Each side of the cab roof needs a member from the front pillar to the rear one. The cab belongs to a driverless sweeper and carries its sensors on top.

Side view, x rearward from the front axle, z up from the road:
- The front pillar is a curved tube, 50 × 50. Its top end is cut in a plane at 36.6° to the level, falling rearward from x -246, z 1,795.
- The rear pillar, also 50 × 50, stands from x 500 to 550. It can be cut to any height.
- The roof sheet lies level at z 1,795 and is fixed to it. Cross tubes meet the inner side.
- The cab's rear wall, a 1 mm sheet, is welded on at x 550. It ends at z 1,791, and 4 mm inside the pillars' outer faces.

The sensor pod weighs 60 kg and stands on the roof between the pillars. Count 3 g for bumps, half on each side. Outdoors, painted. 100 a year.

The slanted pillar end suggests the section. A tube 30 deep, cut to that 36.6° plane, shows a face 30 / sin 36.6° = 50 mm long. That is just the pillar's depth, so the two ends meet edge to edge without a cap. A width of 50 matches both pillars.

The load is 60 kg × 3 g / 2 = 0.88 kN. Taken at the middle of the 726 mm between the pillars it gives 160 N m. A 50 × 30 × 2 tube in S235 bears that at about 56 MPa.

The rail lies right under the roof sheet and on top of the rear pillar, which therefore ends at z 1,765. Its rear end is sawn square and flush with the pillar's back at x 550. The rear wall covers this open end but for a slit 2 mm wide along the top and the outer side, which would let rain into the tube. A bead of seam sealer 8 mm wide, pressed into the slit over the primer, closes it before the top coat. It laps 2 mm onto the tube's edge and 4 mm onto the wall.

A straight tube with one slanted cut needs only the saw. Carrying the curved pillar on into the roof would need a second, tighter bend.

The model, in CadQuery:

```python
"""Roof rail. x runs from the front axle; y = 0 and z = 0 lie on the tube's middle line, which sits 1,780 above the road."""

import math
import cadquery as cq

CAGE = (50, 30, 2)
ARC_X, ARC_Z, ARC_R = 1175, 740, 1770  # the front's curve
ROOF_Z = 1795
CAB_BACK = 550
TOP_ANGLE = math.degrees(math.asin((ROOF_Z - ARC_Z) / ARC_R))


def tan(angle):
    return math.tan(math.radians(angle))


def arc_x(radius, z):
    return ARC_X - math.sqrt(radius ** 2 - (z - ARC_Z) ** 2)


def sawn(size, x0, x1, start=0, end=0):
    """Box tube along x; each end leans toward +x by that angle as it rises."""
    width, height, wall = size
    corner = 2 * wall
    length = x1 - x0 + 2 * height
    blank = cq.Workplane("YZ", origin=(x0 - height, 0, 0))
    outer = blank.rect(width, height).extrude(length).edges("|X").fillet(corner)
    inner = (
        blank.rect(width - 2 * wall, height - 2 * wall)
        .extrude(length)
        .edges("|X")
        .fillet(corner - wall)
    )
    reach = height / 2 + 1
    side = (
        cq.Workplane("XZ")
        .polyline([
            (x + k * reach * tan(lean), k * reach)
            for x, lean, k in ((x0, start, -1), (x1, end, -1), (x1, end, 1), (x0, start, 1))
        ])
        .close()
        .extrude(100, both=True)
    )
    return outer.cut(inner).intersect(side)


def make_roof_rail():
    """The cab's rear wall and a bead of seam sealer close its rear end."""
    return sawn(CAGE, arc_x(ARC_R, ROOF_Z) + CAGE[1] / 2 / tan(TOP_ANGLE), CAB_BACK, TOP_ANGLE - 90)


result = make_roof_rail()
```
